Fixes a small solar panel into the bonnet of an indoor toy car, for good. One per car, 10,000 a year.

- Panel: 35 × 23 mm, 2.2 mm thick, with a flat back. Take its centre as datum.
- Two solder pads, 2 × 2 mm and 0.2 mm high, stand out of the back at x −8 and −4, y 3.6.
- The panel's leads and plug pass through a window of 8 × 6 mm in the recess floor, centred on x −6, y 3.6.
- The recess is 3.2 mm deep, and the panel must not stand above its rim.
- A child's hand may press on the panel with 50 N. The panel must not rock on its solder.
- Nothing of the fixing should show or catch dirt at the panel's edge.

Double-sided foam tape needs no curing time and evens out the press of a hand. It is die-cut on its liner.

I choose 0.5 mm, so tape and panel together take 2.7 of the 3.2 mm depth. The outline is 33 × 21 mm, 1 mm inside the panel all round, so no sticky edge shows.

An 8 × 6 mm opening matches the window in the floor and clears both pads and the plug, so the panel can't rock on its solder. About 645 mm² of foam remains, so 50 N spread over it is only 0.08 MPa.

The model, in OpenSCAD:

```openscad
// Panel tape. Double-sided foam tape under the solar panel

$fn = 96;

panel = [35, 23];
panel_y = 13.4;
tape_t = 0.5;
lead_window = [8, 6];  // the panel's plug passes through it
lead_window_at = [-6, 17];
corner_r = 1;

module rounded_rectangle(size, r) {
    offset(r = r)
        square([size[0] - 2 * r, size[1] - 2 * r], center = true);
}

linear_extrude(height = tape_t)
    difference() {
        rounded_rectangle([panel[0] - 2, panel[1] - 2], corner_r);
        translate([lead_window_at[0], lead_window_at[1] - panel_y])
            rounded_rectangle(lead_window, corner_r);
    }
```
